At each end of a servo motor's rotor core there is to be a part from which metal can be removed to balance the rotor. It also closes off the ends of the core and magnets. Two per motor, 4,000 a year.

- Shaft seat: 36.05 mm diameter and 59 long, of which the core takes 50. The part must hold by its fit.
- Core: 63 mm across. Magnets stand on it from 28.5 to 35.5 mm from the axis, and their ends are flush with the core.
- It must not carry flux between neighbouring poles.
- The rotor is 72 mm across and turns in a stator bore of 74.
- Speed 3,000 rpm, at most 4,000, with a core near 100 °C.

Ordinary steel across the magnets' ends would link north to south and waste flux, so the ring is of stainless 303, which is practically non-magnetic and turns easily. Hollow bar saves most of the bore's metal.

The bore is 36.00 on the 36.05 seat, a press fit that needs no key or screw. Two rings 4 mm thick use 8 of the 9 mm that the core leaves free.

At 70 mm the ring covers nearly the whole end of each magnet but stays 1 mm inside the rotor's surface, so it never sets the air gap. That diameter also puts the correction far out: a flat-bottomed 5 mm hole, 3 deep, sunk with an end mill at 30 mm radius removes 0.47 g, or 14 g mm, and leaves 1 mm of the ring over the magnets. A common drill won't do: its 118° point is 1.5 mm long and would reach 4.5 mm, through the ring and into a magnet. The ring is left plain until the rotor is balanced. Chamfers of 0.5 lead it onto the shaft.

The part in CadQuery (millimetres):

```python
"""Balance ring."""

import cadquery as cq

LEAD = 0.5  # lead-in chamfer
CORE_BORE = 36
BALANCE_D, BALANCE_T = 70, 4

result = (
    cq.Workplane("XY")
    .circle(BALANCE_D / 2)
    .circle(CORE_BORE / 2)
    .extrude(BALANCE_T)
    .edges("%CIRCLE")
    .chamfer(LEAD)
)
```
